Behind a welded wire mesh at the back of a test stand, two cranks turn, and their tips pass 6.5 mm inside it. The mesh has 25 mm squares, wide enough for a finger. This part closes them, while staff can still watch the cranks. It lies between the mesh, 820 mm wide and about 625 mm high, and an outer border frame of 820 × 625 mm. Six M6 screws pass through all three into aluminium posts. From the middle of the lower edge they lie 397.5 mm to each side, at heights of 37.5, 312.5 and 587.5 mm. Expect fingers and a leaning hand from outside, and air between 10 and 40 °C. Fifteen a year are needed.

It must be clear and must not shatter when a hand hits it, which points to polycarbonate rather than acrylic. A 2 mm sheet is enough to stop a finger, because the mesh behind supports it every 25 mm. The outline is routed to 820 × 625 mm, flush with the border frame, with 5 mm corners; a laser would char the edges of polycarbonate.

The six holes are 8 mm for M6 screws. Over 30 K the sheet grows more than the aluminium posts: 795 mm × 42 × 10⁻⁶ × 30 = 1.0 mm between the two columns of screws. The holes give 1 mm all round each screw, so it neither buckles nor cracks at a hole.

How far mesh and pane bend together under a leaning hand, with the cranks so close, has to be tested.

The model, in FreeCAD:

```python
"""Finger pane. y is the height over the floor, so the middle of the lower edge lies at x = 0, y = 965."""

import FreeCAD as App
import Part
from FreeCAD import Vector

BAR, GRID = 50, 25
HALF, SLOT_AT = BAR / 2, GRID / 2
RAIL_X = 385
MESH_Z = (965, 1590)
PANE_T = 2


def grid_of(xs, ys):
    return [(x, y) for x in xs for y in ys]


def both(value):
    return (-value, value)


def flat_plate(xs, ys, thickness, holes, d, corner):
    plate = Part.makeBox(xs[1] - xs[0], ys[1] - ys[0], thickness, Vector(xs[0], ys[0], 0))
    upright = [e for e in plate.Edges if abs(e.CenterOfMass.z - thickness / 2) < 1e-6]
    plate = plate.makeFillet(corner, upright)
    return plate.cut([Part.makeCylinder(d / 2, thickness + 2, Vector(x, y, -1)) for x, y in holes])


MESH_HALF = RAIL_X + HALF
MESH_SCREWS = grid_of(both(RAIL_X + SLOT_AT), [MESH_Z[0] + SLOT_AT + GRID * row for row in (1, 12, 23)])


def make_finger_pane():
    # the cranks pass close behind the mesh, which a finger would go through
    return flat_plate(both(MESH_HALF), MESH_Z, PANE_T, MESH_SCREWS, 8, corner=5)


result = make_finger_pane()
Part.show(result)
```
